A robot's track is a hinged plastic belt, and this pin joins its two ends into a loop. Students pull it out and refit it often, from either side, with pliers at most.

The end rows are polypropylene. Nine eyes of one interleave with nine of the other, and the joined hinge is 76.25 mm wide. The holes are 4.85 mm in diameter, and the eyes are seldom quite in line when the pin goes in. The belt's other hinges turn on 4.6 mm rods, and this hinge must fold as freely as they do. The pin may stand out 5 mm on each side.

Track pull reaches 76 N. The hinge folds several times in each lap of the track, unlubricated, in ordinary room dust. The pin must not creep out sideways. We need 40 a year.

Plastic on plastic without grease points to acetal, which slides well on polypropylene. I keep the 4.6 mm of the other rods, so this hinge has the same 0.25 mm of play. Strength is no issue: 76 N over 17 shear planes is 4.5 N each.

A headed pin would go in from one side only. This one is the same at both ends, with a turned groove 3.2 mm in diameter and 0.65 mm wide for a standard E-clip. The grooves leave 76.45 mm between them, 0.2 mm more than the hinge's width. With either clip off, the pin slides out.

Beyond each groove 3 mm of rod remains to back the clip. Half of that is a lead-in, 1.5 mm long at 30°, which narrows the tip to 2.9 mm and draws the eyes into line. The whole pin is 83.75 mm long and stands out 3.75 mm a side.

CAD program (CadQuery, mm):

```python
"""Closing rod. The track's master pin: it goes in from either side, and comes out again once a clip is off."""

import math

import cadquery as cq

EYES = 9
EYE_PITCH = 8.5
EYE_W = 4
TRACK_W = EYES * EYE_PITCH - (EYE_PITCH / 2 - EYE_W)
ROD_D = 4.6
ROD_GRIP = TRACK_W + 0.2
CLIP = (3.2, 7, 0.6)  # E-clip DIN 6799: groove, outside, thickness; one at each end of a closing rod
CLIP_GROOVE = CLIP[2] + 0.05
ROD_END = 3  # beyond a groove
ROD_LEAD = (1.5, 30)  # length and angle of the lead-in, which draws the eyes into line
CLOSING_L = ROD_GRIP + 2 * (CLIP_GROOVE + ROD_END)


def row(count, pitch):
    return [pitch * (i - (count - 1) / 2) for i in range(count)]


tip_r = ROD_D / 2 - ROD_LEAD[0] * math.tan(math.radians(ROD_LEAD[1]))
rod = (
    cq.Workplane("XZ")
    .polyline([
        (0, -CLOSING_L / 2),
        (tip_r, -CLOSING_L / 2),
        (ROD_D / 2, -CLOSING_L / 2 + ROD_LEAD[0]),
        (ROD_D / 2, CLOSING_L / 2 - ROD_LEAD[0]),
        (tip_r, CLOSING_L / 2),
        (0, CLOSING_L / 2),
    ])
    .close()
    .revolve(360, (0, 0), (0, 1))
)
for z in row(2, ROD_GRIP + CLIP_GROOVE):
    rod = rod.cut(
        cq.Workplane("XY", origin=(0, 0, z))
        .circle(ROD_D)
        .circle(CLIP[0] / 2)
        .extrude(CLIP_GROOVE / 2, both=True)
    )

result = rod
```
